Heights are in mm above the motor's mounting face; all diameters share the shaft axis.

- Job: the top of an outrunner's rotating bell. It joins steel ring, shaft and propeller, and passes on 1.2 N m at up to 9,400 rpm.
- Shaft: 6.53 diameter from 30.5 to 35, on a collar at 30.5.
- Steel ring: outside 49.5, bore 45.5, top edge at 29.5.
- Fourteen magnets bonded in the ring: 15 long, 1.45 thick, 21 degrees wide, tops at 26. They need even spacing while the glue sets.
- Stator inside: 42 diameter; its coils reach up to 29.3.
- Propeller: 20 hub resting at 36. Under it are six 90 degree ribs, 0.7 high, from radius 4 to 9.
- The windings need a through-flow of air.
- 8,000 a year.

It must run true and stay light, so it is turned from 7075-T6 bar; windows, pockets and grooves are milled afterwards.

The bore is 6.5 mm, a 0.03 mm press on the shaft. A spigot of 45.58 mm presses into the steel ring with 0.08 mm. Its bore of 43.5 mm clears the stator by 0.75 mm all round.

The spigot runs down to 24.5 mm, past the magnets' tops, and ends as a comb. Its fourteen pockets, 1.5 mm deep and 21.3 degrees wide, set each magnet's spacing and height without a jig.

The web is 3 mm thick and starts at 30.5 mm, 1.2 mm above the coils. Its windows leave twelve spokes 1.6 mm wide, in six pairs that lean against each other, and let air through.

The propeller seat is 19 mm across, with six V grooves 0.9 mm deep. They are deeper than the ribs, so the hub still sits flat while the ribs' flanks take the torque.

The model, in CadQuery:

```python
"""Bell cap."""

import math

import cadquery as cq

BELL_D = 49.5
BELL_JOINT = 29.5
BELL_TOP = 33.5
BELL_BORE, SPIGOT_BORE = 45.5, 43.5  # the ring's wall carries the magnets' flux
WEB_Z, SEAT_D, SEAT_FOOT_D, SEAT_Z, RIM_CHAMFER = 30.5, 19, 21.5, 36, 0.5
RING_PRESS = 0.08
SPOKE_PAIRS, SPOKE_W, SPOKE_FROM, SPOKE_TO, SPOKE_SPREAD, WINDOW_FROM, WINDOW_R = 6, 1.6, 10.5, 23, 26, 11.3, 1.35
RIM_W, WINDOW_DEPTH = 2.6, BELL_TOP - WEB_Z + 0.2  # the windows run out just under the spokes
STATOR_D = 42
STATOR_Z = 11
STATOR_H = 15
POLES = 14
MAGNET_ARC = 21
COMB_H, POCKET_ARC = 1.5, MAGNET_ARC + 0.3  # the cap's spigot ends in a comb, with one pocket for each magnet
MAGNET_TOP = STATOR_Z + STATOR_H
SPIGOT_END = MAGNET_TOP - COMB_H
SERRATIONS = 6
GROOVE_DEPTH = 0.9
CAP_BORE = 6.5
LEAD_IN = 0.3


def turned(profile, angle=360):
    """A round piece from its half section (radius, z)."""
    return cq.Workplane("XZ").polyline(profile).close().revolve(angle, (0, 0, 0), (0, 1, 0))


def around(body, count):
    """Copies of a body, evenly spaced about the Z axis."""
    return [body.rotate((0, 0, 0), (0, 0, 1), i * 360 / count) for i in range(count)]


r, spigot, bore, c, low = BELL_D / 2, (BELL_BORE + RING_PRESS) / 2, CAP_BORE / 2, LEAD_IN, SPIGOT_END
pocket = turned(
    [(STATOR_D / 2, low), (r, low), (r, MAGNET_TOP), (STATOR_D / 2, MAGNET_TOP)], POCKET_ARC
).rotate((0, 0, 0), (0, 0, 1), -POCKET_ARC / 2)
cap = turned([
    (bore + c, WEB_Z), (SPIGOT_BORE / 2, WEB_Z), (SPIGOT_BORE / 2, low), (spigot - c, low), (spigot, low + 2 * c),
    (spigot, BELL_JOINT), (r, BELL_JOINT), (r, BELL_TOP - RIM_CHAMFER), (r - RIM_CHAMFER, BELL_TOP),
    (SEAT_FOOT_D / 2, BELL_TOP), (SEAT_D / 2, SEAT_Z), (bore, SEAT_Z), (bore, WEB_Z + c),
])

# the windows: a ring, parted by the spokes, with its corners rounded
floor = BELL_TOP - WINDOW_DEPTH
sectors = cq.Workplane("XY").workplane(offset=floor).circle(r - RIM_W).circle(WINDOW_FROM).extrude(WINDOW_DEPTH)
spread = math.radians(SPOKE_SPREAD)
end_x, end_y = SPOKE_TO * math.cos(spread), SPOKE_TO * math.sin(spread)
run_x, run_y = end_x - SPOKE_FROM, end_y
spoke = (
    cq.Workplane("XY")
    .workplane(offset=floor)
    .center((end_x + SPOKE_FROM) / 2, end_y / 2)
    .slot2D(math.hypot(run_x, run_y) + SPOKE_W, SPOKE_W, math.degrees(math.atan2(run_y, run_x)))
    .extrude(WINDOW_DEPTH)
)
for side in (spoke, spoke.mirror("XZ")):
    for tool in around(side, SPOKE_PAIRS):
        sectors = sectors.cut(tool)
outlines = [
    rounded
    for wire in sectors.faces(">Z").wires().vals()
    for inner in wire.offset2D(-WINDOW_R)
    for rounded in inner.offset2D(WINDOW_R)
]
windows = cq.Workplane("XY").newObject(outlines).toPending().extrude(-WINDOW_DEPTH)
cap = cap.cut(windows)

for tool in around(pocket, POLES):
    cap = cap.cut(tool)

# the grooves of the propeller's seat
groove = (
    cq.Workplane("YZ", origin=(bore - 1, 0, SEAT_Z))
    .polyline([(-GROOVE_DEPTH, 0), (0, -GROOVE_DEPTH), (GROOVE_DEPTH, 0)])
    .close()
    .extrude(SEAT_FOOT_D / 2 - (bore - 1))
)
for tool in around(groove, SERRATIONS):
    cap = cap.cut(tool)

result = cap
```
